- A thin steel band seals the slot of a linear actuator and passes through the carriage. At each end of the carriage, this part lays the band back on the beam and covers the gap.
- Datum: the carriage's end face, x outward, y from the centre, z from the underside of its wings. The carriage is 60 mm wide.
- Band: 27 x 0.1 mm, leaving the carriage at about z 2.6. It lies on magnets at z -0.7 and must be down by x 26.
- Fixing: two M3 threads at x -4.5, y ±18, in a pocket with its floor at z 4.5. The pocket reaches 8.7 mm behind the face and to y ±21.5; a plate closes it at z 10.5.
- Overhanging loads start at z 13.5.
- At the end of travel, metal lugs stand at x 25.8 beyond y ±19.5; between them there is room to x 27.
- Slides along the band at up to 2 m/s, dry, among chips.
- 3,000 a year; tooling at most 6,000 euros.

Dry sliding on stainless steel points to acetal, and 3,000 a year pays for a mould if the mould stays simple. Every face therefore draws along z, without slides: walls about 1.8 mm, 1° of draft, and open undersides below the ears and tabs.

- The holder stands out 26 mm from the carriage. A shoe under its tip stands 0.2 mm proud, which leaves 0.4 mm above a band that lies flat. It only presses where the band has not yet settled.
- Its outer ends slant back towards the sides, so that they stop about 0.5 mm short of the lugs.
- Two tabs, 2 mm thick, reach 8.5 mm into the carriage's pocket. Their screws go in from above and disappear under the plate.
- At 10.3 mm high, it stays below any overhanging load. The middle slopes down to the tip.

The part in CadQuery (millimetres):

```python
"""Band holder."""

import cadquery as cq

BODY_H = 45.8
TABLE_L, TABLE_W, TABLE_GAP, TABLE_EDGE = 70, 60, 0.7, 1.2
WING_Z = BODY_H + TABLE_GAP
WAY_Z = 51
TAB_L, TAB_Y, TAB_T, TAB_SCREW = 8.5, (14.5, 21.3), 2, (30.5, 18)
HOLDER_L, HOLDER_H, HOLDER_NOSE, EAR_END, EAR_R = 26, 10.3, 28, (24.3, 29), 2.5
SNOUT = HOLDER_L - 0.6
RAMP = [(2.5, HOLDER_H), (21, 7.2), (24.5, 5.3), (SNOUT, 0)]
SHELL, DRAFT, ROOT_R = 1.8, 1, 0.6  # moulded walls
SHOE_L, SHOE_DROP = 2, 0.2  # leads the band down to 0.4 over its magnets
CLEARANCE = {2: 2.2, 3: 3.4, 4: 4.5, 5: 5.5}


def make_holder_room():
    """What the core leaves free under a band holder: two ears, the band's way, and the room under the tabs."""
    way, roof = HOLDER_NOSE / 2 + 0.2, HOLDER_H - SHELL
    under_ramp = [(-HOLDER_L, 0), (HOLDER_L, 0), (HOLDER_L, RAMP[2][1] - SHELL - 0.6), *[(x - 0.3, z - SHELL) for x, z in RAMP[1::-1]], (-HOLDER_L, roof)]
    room = (
        cq.Workplane("XY")
        .moveTo(-HOLDER_L, 0)
        .rect(HOLDER_L + SNOUT - SHOE_L, 2 * way, centered=(False, True))
        .extrude(roof, taper=DRAFT)
        .intersect(cq.Workplane("XZ").polyline(under_ramp).close().extrude(TABLE_W, both=True))
    )
    ear_plan = [(SHELL, way + SHELL), (HOLDER_L - SHELL - 0.3, way + SHELL), (EAR_END[0] - SHELL, EAR_END[1] - SHELL), (SHELL, TABLE_W / 2 - SHELL)]
    ear = (
        cq.Workplane("XY")
        .placeSketch(cq.Sketch().polygon([*ear_plan, ear_plan[0]]).vertices().fillet(1))
        .extrude(roof, taper=DRAFT)
        .faces(">Z")
        .edges()
        .fillet(ROOT_R)
    )
    under_tabs = (
        cq.Workplane("XY")
        .moveTo(-HOLDER_L, 0)
        .rect(HOLDER_L + 2 * SHELL, 2 * (TAB_Y[1] + 0.2), centered=(False, True))
        .extrude(WAY_Z - WING_Z, taper=DRAFT)
    )
    return room.union(ear).union(ear.mirror("XZ")).union(under_tabs)


recess = (
    cq.Workplane("XY")
    .rect(2 * HOLDER_L, HOLDER_NOSE, centered=(False, True))
    .extrude(HOLDER_H, taper=-DRAFT)
    .intersect(
        cq.Workplane("XZ")
        .polyline([*RAMP, (2 * HOLDER_L, 0), (2 * HOLDER_L, HOLDER_H)])
        .close()
        .extrude(TABLE_W, both=True)
    )
)

half_plan = [(0, TABLE_W / 2), EAR_END, (HOLDER_L, HOLDER_NOSE / 2 - 1)]
plan = [(x, -y) for x, y in half_plan] + half_plan[::-1]
holder = (
    cq.Workplane("XY")
    .placeSketch(cq.Sketch().polygon([*plan, plan[0]]).vertices(">>X[1]").fillet(EAR_R))
    .extrude(HOLDER_H, taper=DRAFT)
    .faces(">Z")
    .edges("not <X")
    .chamfer(TABLE_EDGE)
    .cut(recess)
    .cut(make_holder_room())
)

shoe = [(SNOUT - SHOE_L, 0), (SNOUT - SHOE_L + SHOE_DROP, -SHOE_DROP), (SNOUT - SHOE_DROP, -SHOE_DROP), (SNOUT, 0)]
holder = holder.union(cq.Workplane("XZ").polyline(shoe).close().extrude(HOLDER_NOSE / 2 - 1, both=True))

tab_plan = [(-TAB_L, TAB_Y[0]), (SHELL / 2, TAB_Y[0]), (SHELL / 2, TAB_Y[1]), (-TAB_L, TAB_Y[1])]
tab_sketch = (
    cq.Sketch()
    .polygon([*tab_plan, tab_plan[0]])
    .vertices("<X and <Y")
    .fillet(1)
    .reset()
    .vertices("<X and >Y")
    .fillet(3.2)
    .reset()
)
tab = (
    cq.Workplane("XY", origin=(0, 0, WAY_Z - WING_Z))
    .placeSketch(tab_sketch)
    .extrude(TAB_T, taper=DRAFT)
    .faces(">Z")
    .workplane(origin=(TAB_SCREW[0] - TABLE_L / 2, TAB_SCREW[1], 0))
    .hole(CLEARANCE[3])
)

result = holder.union(tab).union(tab.mirror("XZ"))
```
